Fingers turn a battery switch by this part, against up to 1.7 N·m once its grease has gone. It also houses the springs and balls that hold four positions. Heights are from its lower rim.

- Shaft: 10.4 mm round with flats 3.2 and 4.2 mm from the axis, from 7.6 to 18.5 mm, bored for a 2.9 x 13 mm screw. The pointer must always agree with it: it points to the side of the 3.2 mm flat.
- Fixed hub: 16 mm across, up to 8 mm.
- Fixed cam: a ring of 14 mm radius, 2.6 mm wide, with crests at 4.4 mm.
- Two 8 mm balls ride on the cam, opposite each other. Their springs, 7.6 mm across, start at 6 mm and are 17 mm long in a valley.
- An oval badge, 19.4 x 28 x 1.4 mm, with a 2 mm peg at 6.5 and 7.3 mm from the axis, goes on top.

The knob must pass a 52 mm hole and stay under 37 mm high. Yearly need: 100,000.

Grip, drive and detent share one moulding of red PA6-GF30, cored from behind to walls of about 2 mm so that it cools quickly. The rim round the badge and the sides of the screw's well stay up to 3.9 mm thick; they cool last, and the rim may show slight sink marks.

The skirt is 41.5 mm across and passes the panel hole. Above it, scooped sides leave an eye-shaped grip about 27 mm wide in the middle, 28 mm high under a shallow dome. A flute marks the pointing end.

The socket copies the shaft's two unlike flats, so it goes on one way only. It has 0.1 mm of clearance, and four small ribs that crush by 0.05 mm take up the play. The screw sits in a well from the front, under the badge's recess.

Two towers, 11.2 mm outside, hold the balls and springs in drafted bores that start at 8.4 mm. A ring-shaped slot 3.4 mm wide lets the towers straddle the cam with 0.4 mm on each side.

The part in CadQuery (millimetres):

```python
"""Knob."""

import cadquery as cq
from math import hypot, radians, sqrt, tan

DRAFT = 0.6
WALL = 2.3
PLAY = 0.15
CLOSE = 0.1
CRUSH = 0.05
DIAL_D = 48.4
HUB_Z = 56
SCREW_HOLE = 3.2
KNOB_D, KNOB_Z, KNOB_H, KNOB_DRAFT, DOME_R, GRIP_EDGE, KNOB_BLEND = 41.5, 48, 28, 2, 60, 1.2, 0.8
GRIP = [(0, 13.5), (4, 13), (8, 11.4), (12, 8.7), (16, 5.7), (20, 3.4), (24, 1.8)]  # distance along the grip, half width
FLANK = [(-0.4, 30), (0.6, 19), (3.4, 12.5), (10, 7)]  # outward from the grip's edge, height
POINTER_R, POINTER_DEPTH = 3.5, 0.7  # the flute at the pointing end
BADGE_W, BADGE_L, BADGE_T, BADGE_SINK = 19.4, 28, 1.4, 0.3
KNOB_WALL, KNOB_RIB, KNOB_RIB_Z, END_PLAY, WELL_D = 2, 1.2, 60.5, 0.4, 7.5
PEG_D = 2
PEG_AT = (6.5, 7.3)
BALL_D = 8
DETENT_R = 14
TOWER_D = 11.2
CAM_W = 2.6
CAM_Z = 46.3
CAM_PLAY = 0.4
CAM = [(0, 0), (15, 2.4), (30, 4.4), (45, 6.1)]  # degrees from a position, rise: it flattens as the spring's force grows
DETENT_D = 7.6
DETENT_WIRE = 1
DETENT_FITTED = 17
SHAFT_Z = 66.5
DRIVE_D, DRIVE_FLATS, CRUSH_D, CRUSH_PITCH = 10.4, (-3.2, 4.2), 1, 4.4  # unlike flats, so that the knob fits one way only
WELL_Z = SHAFT_Z + WALL
CREST_Z = CAM_Z + CAM[-1][1]
BALL_Z = CAM_Z + CLOSE + BALL_D / 2 * hypot(1, CAM[1][1] / (DETENT_R * radians(CAM[1][0])))
DETENT_Z = BALL_Z + sqrt((BALL_D / 2) ** 2 - (DETENT_D / 2 - DETENT_WIRE) ** 2)


def lean(height, angle=DRAFT):
    return abs(height) * tan(radians(angle))


def both_sides(points):
    return [(-a, b) for a, b in points[:0:-1]] + points


def post(d, z0, z1, draft=DRAFT):
    """A round post or core pin, d across at z0, that narrows toward z1."""
    return (
        cq.Workplane("XZ")
        .polyline([(0, z0), (d / 2, z0), (d / 2 - lean(z1 - z0, draft), z1), (0, z1)])
        .close()
        .revolve(360, (0, 0, 0), (0, 1, 0))
    )


def ring(r, width, z0, z1):
    """A round rib or groove about the axis, so wide at z1, that widens toward z0."""
    root = width / 2 + lean(z1 - z0)
    return (
        cq.Workplane("XZ")
        .polyline([(r - root, z0), (r + root, z0), (r + width / 2, z1), (r - width / 2, z1)])
        .close()
        .revolve(360, (0, 0, 0), (0, 1, 0))
    )


def dome(sink):
    """What lies so deep under the knob's domed top."""
    r, ball, centre = DIAL_D / 2, DOME_R - sink, KNOB_H - DOME_R
    return (
        cq.Workplane("YZ")
        .moveTo(0, KNOB_H - sink)
        .threePointArc((r / 2, centre + sqrt(ball**2 - (r / 2) ** 2)), (r, centre + sqrt(ball**2 - r**2)))
        .lineTo(r, 0)
        .lineTo(0, 0)
        .close()
        .revolve(360, (0, 0, 0), (0, 1, 0))
    )


def grip(inset, sink):
    """Skirt and grip, with a scoop for the fingers at each side."""
    scoop = cq.Workplane("XZ")
    for y, x in both_sides(GRIP):
        flank = [(x + out - inset, z - inset / 2) for out, z in FLANK]
        scoop = (
            scoop.copyWorkplane(cq.Workplane("XZ", origin=(0, -y, 0)))
            .spline(flank)
            .lineTo(KNOB_D, flank[-1][1])
            .lineTo(KNOB_D, flank[0][1])
            .close()
        )
    scoop = scoop.loft()
    return (
        post(KNOB_D - 2 * inset, 0, KNOB_H + 1, KNOB_DRAFT)
        .rotate((0, 0, 0), (0, 0, 1), 90)
        .intersect(dome(sink))
        .cut(scoop)
        .cut(scoop.rotate((0, 0, 0), (0, 0, 1), 180))
    )


def oval(grow, top, bottom):
    """The badge's outline between two depths under the dome."""
    return (
        cq.Workplane("XY")
        .ellipse(BADGE_W / 2 + grow, BADGE_L / 2 + grow)
        .extrude(2 * KNOB_H)
        .intersect(dome(top))
        .cut(dome(bottom))
    )


def drive(grow, z0, z1, draft=DRAFT):
    """The shaft's end, with the two flats that key the knob."""
    r = DRIVE_D / 2 + grow
    low, high = DRIVE_FLATS[0] - grow, DRIVE_FLATS[1] + grow
    low_x, high_x = sqrt(r**2 - low**2), sqrt(r**2 - high**2)
    return (
        cq.Workplane("XY", origin=(0, 0, z0))
        .moveTo(-low_x, low)
        .lineTo(low_x, low)
        .threePointArc((r, 0), (high_x, high))
        .lineTo(-high_x, high)
        .threePointArc((-r, 0), (-low_x, low))
        .close()
        .extrude(z1 - z0, taper=draft)
    )


def knob_outside():
    """The knob before it is cored out from behind."""
    flute = (
        cq.Workplane("XY")
        .cylinder(3 * KNOB_H, POINTER_R)
        .rotate((0, 0, 0), (1, 0, 0), -KNOB_DRAFT)
        .translate((0, POINTER_DEPTH - POINTER_R - KNOB_D / 2, 0))
    )
    return (
        grip(0, 0)
        .faces("%SPHERE").edges("<X or >X").chamfer(GRIP_EDGE)
        .faces("%CONE").edges("not <Z").fillet(KNOB_BLEND)
        .cut(flute)
        .cut(oval(PLAY, -1, BADGE_SINK + BADGE_T))
        .cut(post(WELL_D, WELL_Z - KNOB_Z, KNOB_H, -DRAFT))  # for the screw
    )


hub, end, floor = HUB_Z + END_PLAY - KNOB_Z, SHAFT_Z - KNOB_Z, DETENT_Z + DETENT_FITTED - KNOB_Z

# round the hub, two ribs and the detent's towers
ribs = (
    cq.Workplane("XY", origin=(0, 0, KNOB_RIB_Z - KNOB_Z))
    .rect(KNOB_RIB, 2 * DETENT_R)
    .extrude(KNOB_H, taper=-DRAFT)
)
hollow = (
    grip(KNOB_WALL, BADGE_SINK + BADGE_T + KNOB_WALL)
    .cut(drive(WALL, hub, KNOB_H, -DRAFT))
    .cut(ribs)
)
for y in (DETENT_R, -DETENT_R):
    hollow = hollow.cut(post(TOWER_D, 0, KNOB_H, -DRAFT).translate((0, y, 0)))

knob = knob_outside().cut(hollow).cut(drive(CLOSE, hub, end))
for y in (DRIVE_FLATS[0] - CRUSH_D / 2 + CRUSH, DRIVE_FLATS[1] + CRUSH_D / 2 - CRUSH):
    for x in (-CRUSH_PITCH / 2, CRUSH_PITCH / 2):  # crush ribs take up the play on both flats
        knob = knob.union(post(CRUSH_D, hub, end, -DRAFT).translate((x, y, 0)))
for y in (DETENT_R, -DETENT_R):  # bores for balls and springs, slotted to straddle the cam
    knob = knob.cut(post(BALL_D + 4 * CLOSE, 0, floor).translate((0, y, 0)))
knob = knob.cut(ring(DETENT_R, CAM_W + 2 * CAM_PLAY, 0, CREST_Z + END_PLAY + CAM_PLAY - KNOB_Z))
knob = knob.cut(cq.Workplane("XY").circle(SCREW_HOLE / 2).extrude(KNOB_H))
knob = knob.cut(
    cq.Workplane("XY", origin=(*PEG_AT, KNOB_RIB_Z - KNOB_Z)).circle(PEG_D / 2 + PLAY).extrude(KNOB_H)
)

result = knob
```
